- Holds a transformer's core together, fixes it to the chassis and earths it. Whole unit 390 g, mounted any way up.
- Datum: chassis plane, below the core's centre. The core is 48 mm (x) × 24 mm (y), from z = 2 to 42 mm, of loose sheets stacked along y.
- A 1 mm plate lies under the core, with ends 22 mm wide. Its upturned lips fill x = ±20 mm.
- The coils project at front and rear within x = ±16 mm, up to z = 35.3 mm.
- Chassis screws: two M4 on the x axis, 62 or 65 mm apart, with 8 mm toothed washers.
- Top: a flat for a 41 × 20.5 mm label.
- At most 85 mm wide and 50 mm high.
- No loose fasteners in the core; the assembly is never reopened.
- 100,000 a year.

One strip of 1 mm DC01 goes over the core as a U, stamped in a progressive die and zinc plated. Six lips grip the front and rear of the stack: two on the upper yoke, four down the outer legs. They end at z = 37.2 and x = ±20.5 mm, clear of coils and plate lips. They are mitred where they meet, and the corners are relieved so that the bends fold freely.

The clamp slides on with 0.4 mm of play a side; then a press shuts the lips on the sheets. Four tabs, 3 mm wide, fold under the base plate and lock the core in without screws.

The feet are 17 mm wide and end 76 mm apart. Slots of 8 × 4.5 mm at 63 mm centres take screws from 60 to 66.5 mm. Turned on its side, the unit's 3.8 N at 22 mm height is 84 N·mm. Even on one foot, across the 12.5 mm beside the slot, that is about 40 N/mm², well within mild steel.

The part in build123d (millimetres):

```python
"""Channel clamp."""

from math import asin, degrees, pi
from build123d import *

CORE_W = 48
STACK = 24
LEG = CORE_W / 6  # also the yoke's height and the window's width
WINDOW_H = CORE_W / 2
CORE_H = WINDOW_H + 2 * LEG
SHEET = 1
BEND_R = SHEET / 2
CORE_BOTTOM = 2 * SHEET  # on the tabs and the base plate
CORE_TOP = CORE_BOTTOM + CORE_H
BEND_MID = BEND_R + SHEET / 2
PLAY = 0.4  # a side, to slide the frame on; then the core's edges seat in the bends, and all lips are pressed shut on the stack
BITE = 0.03  # of each lip's edge into the squeezed stack
WEB_X = CORE_W / 2 + PLAY - BEND_R  # where the bends begin
WEB_Y = STACK / 2 + PLAY - BEND_R
SIDE_LIP_X = 20.5  # edge of the lips that grip the outer legs
TOP_LIP_Z = 37.2  # edge of the lips that grip the upper yoke
MITRE_GAP = 0.3  # each lip stands back so far from the mitre
CORNER_W = 23.4  # between the bend reliefs at the roof's corners
FEET_SPAN = 76
FOOT_W = 17
FOOT_R = 2
SLOT_PITCH = 63  # slots for M4 screws (ISO 273 medium) with 8 mm toothed washers, 60 to 66.5 apart, which also earth the frame
SLOT_L = 8
SLOT_W = 4.5
TAB_W = 3
TAB_L = 4
TAB_R = SHEET
TAB_FLAT = TAB_L + pi / 2 * (TAB_R + SHEET / 2)  # before it is folded


def bent_section(*points, radius=BEND_R):
    """Section of the steel sheet along a middle line, with this inside radius at each corner."""
    with BuildSketch() as section:
        with BuildLine():
            FilletPolyline(*points, radius=radius + SHEET / 2)
        trace(line_width=SHEET)
    return section.sketch


def lip_lean(length, shut):
    """Degrees past square at which the edge of a lip of this straight length bears on the stack."""
    return degrees(asin((PLAY + BITE) / length)) if shut else 0


def lip_section(length, shut):
    """Half a web, with its inside on the x axis, and its lip toward -y."""
    with BuildSketch() as section:
        with BuildLine():
            web = Line((0, SHEET / 2), (WEB_Y, SHEET / 2))
            bend = JernArc(web @ 1, web % 1, BEND_MID, -90 - lip_lean(length, shut))
            Line(bend @ 1, bend @ 1 + (bend % 1) * length)
        trace(line_width=SHEET)
    return section.sketch


shut = True

wall_x, roof_z, lip_y = WEB_X + BEND_MID, CORE_TOP + SHEET / 2, WEB_Y + BEND_MID
roof_end, wall_top = WEB_X - MITRE_GAP, CORE_TOP - BEND_R - MITRE_GAP
side_lip = WEB_X - SIDE_LIP_X
with BuildPart() as wall:
    # Half a side wall with its mitred lip
    with BuildSketch(Plane((WEB_X + BEND_R, 0, wall_top), x_dir=(0, 1, 0), z_dir=(0, 0, -1))):
        add(lip_section(side_lip, shut))
    extrude(amount=wall_top - CORE_BOTTOM)
    with BuildSketch(Plane.XZ):
        Polygon((WEB_X, wall_top), (0, wall_top), (SIDE_LIP_X, TOP_LIP_Z - MITRE_GAP), align=None)
    extrude(amount=-STACK, mode=Mode.SUBTRACT)
with BuildPart() as tab:
    # Folded under the base plate
    with BuildSketch(Plane.YZ.offset(SIDE_LIP_X)):
        if shut:
            add(bent_section((lip_y, CORE_BOTTOM + SHEET), (lip_y, SHEET / 2),
                             (lip_y - TAB_R - SHEET / 2 - TAB_L, SHEET / 2), radius=TAB_R))
        else:
            with Locations((lip_y, CORE_BOTTOM - TAB_FLAT / 2)):
                Rectangle(SHEET, TAB_FLAT)
    extrude(amount=TAB_W)
with BuildPart() as clamp:
    # A quarter of the roof with its mitred lip
    with BuildSketch(Plane.YZ), Locations((0, CORE_TOP)):
        add(lip_section(CORE_TOP - BEND_R - TOP_LIP_Z, shut))
    extrude(amount=roof_end)
    with BuildSketch(Plane.XZ):
        Polygon((roof_end, CORE_TOP - BEND_R), (SIDE_LIP_X - MITRE_GAP, TOP_LIP_Z), (roof_end, 0), align=None)
    extrude(amount=-STACK, mode=Mode.SUBTRACT)
    # Corner, wall, tab and foot
    with BuildSketch(Plane.XZ):
        add(bent_section((roof_end, roof_z), (wall_x, roof_z), (wall_x, wall_top)))
    extrude(amount=-CORNER_W / 2)
    add(wall.part)
    add(tab.part.rotate(Axis((WEB_X, WEB_Y, 0), (0, 0, 1)), lip_lean(side_lip, shut)))
    with BuildSketch(Plane.XZ):
        add(bent_section((wall_x, CORE_BOTTOM), (wall_x, SHEET / 2), (FEET_SPAN / 2, SHEET / 2)))
    extrude(amount=-FOOT_W / 2)
    fillet(clamp.edges().filter_by(Axis.Z).group_by(Axis.X)[-1].sort_by(Axis.Y)[-1], FOOT_R)
    mirror(about=Plane.XZ)
    mirror(about=Plane.YZ)
    # Screw slots
    with BuildSketch():
        with GridLocations(SLOT_PITCH, 0, 2, 1):
            SlotOverall(SLOT_L, SLOT_W)
    extrude(amount=SHEET, mode=Mode.SUBTRACT)

result = clamp.part
```
